In the narrowing tail of a survey submarine, a 14 kg sonar receiver must stand upright between two bulkheads whose facing sides are 510 mm apart; one support is needed a year. The receiver's centre lies 200 mm behind the front bulkhead on the centreline, its base is 210 mm square with M6 screws in a 192 mm square, its seating face is 195 mm above the hull's axis, and a plug below its centre needs a 26 mm hole. The rear bulkhead has a slot on the centreline, 100 mm wide and from 165 to 201 mm above the axis; an antenna lead's plug, 22 mm across, is drawn forward through it and on below the receiver's support. At the rear bulkhead everything must stay within 280 mm of the axis, the space floods with sea water, and lifting can double the weight.

At 195 mm above the axis, a 280 mm radius leaves about 200 mm to each side at the rear. A plate 280 mm wide fits with room to spare and leaves 35 mm beside the receiver's base.

It spans the 510 mm gap and is welded to both bulkheads, so it needs no side members. At the rear the slot interrupts the weld and leaves 90 mm on each side, ample for the 108 N that this end carries. Doubled weight is 275 N. Taken as a simple beam, that gives 275 × 0.200 × 0.310 / 0.510 = 33 N m, and 12 MPa across the plug's hole in a plate 8 mm thick.

The thickness is therefore set by the threads and the welding more than by strength: 8 mm gives M6 eight turns, so no nuts are needed below. The material is 6061-T6, laser-cut as a rectangle with the plug's hole and a notch in its rear edge, and then tapped at four places.

The plate's underside, 187 mm above the axis, leaves only 22 mm of the slot open below it, and the antenna's plug is 22 mm across, so with a straight rear edge it would have no clearance. The middle of that edge therefore has a notch 100 mm wide and 40 mm deep, through which the plug dips under the plate. Tipped by 10 degrees, the plug has 22 + 40 × tan 10° − 22 / cos 10° = 6.7 mm to spare. The notch costs no weld, as it lies in front of the slot.

CAD program (FreeCAD, mm):

```python
"""Receiver deck.

The origin is the middle of the plate's underside, 187 mm above the hull's axis and 255 mm behind the front bulkhead; y runs aft.
The y of bulkheads, decks and units below counts from the hull's nose.
"""

import FreeCAD as App
import Part
from FreeCAD import Vector

HATCH_Y = (4651, 5865)  # four hatches, from the tail's joint to just ahead of the fins
BULKHEAD_T, DECK_T = 10, 8
TAIL_BULKHEAD_Y = 5340
FIN_BULKHEAD_Y = HATCH_Y[1] - BULKHEAD_T / 2
AFT_DECK_W = 280
PLUG_NOTCH = (100, 40)  # as wide as the rear bulkhead's slot; the antenna's plug dips through it under the plate
FLANGE_EDGE = 9
SOCKET_HOLE = 26


def corners(width, length, z=0):
    return [Vector(i * width / 2, j * length / 2, z) for j in (-1, 1) for i in (-1, 1)]


AFT_DECK_Y = (TAIL_BULKHEAD_Y + BULKHEAD_T, FIN_BULKHEAD_Y)

# Multibeam receiver
RECEIVER_FLANGE = (210, 210)
RECEIVER_Y = 5550
RECEIVER_THREAD = 6


def flange_holes():
    return corners(*(size - 2 * FLANGE_EDGE for size in RECEIVER_FLANGE))


width, (first, last) = AFT_DECK_W, AFT_DECK_Y
length = last - first
plate = Part.makeBox(width, length, DECK_T, Vector(-width / 2, -length / 2, 0))

# the middle of the rear edge
notch = Part.makeBox(PLUG_NOTCH[0], 2 * PLUG_NOTCH[1], DECK_T,
                     Vector(-PLUG_NOTCH[0] / 2, length / 2 - PLUG_NOTCH[1], 0))
notch = notch.makeFillet(8, [e for e in notch.Edges if e.BoundBox.ZLength > DECK_T / 2])

seat = Vector(0, RECEIVER_Y - (first + last) / 2, 0)
socket = Part.makeCylinder(SOCKET_HOLE / 2, DECK_T + 2, seat - Vector(0, 0, 1))

# The threads that the unit needs in the deck
threads = [Part.makeCylinder(RECEIVER_THREAD / 2, DECK_T + 2, seat + p - Vector(0, 0, 1)) for p in flange_holes()]

for tool in [socket, notch, *threads]:
    plate = plate.cut(tool)

result = plate.removeSplitter()
Part.show(result)
```
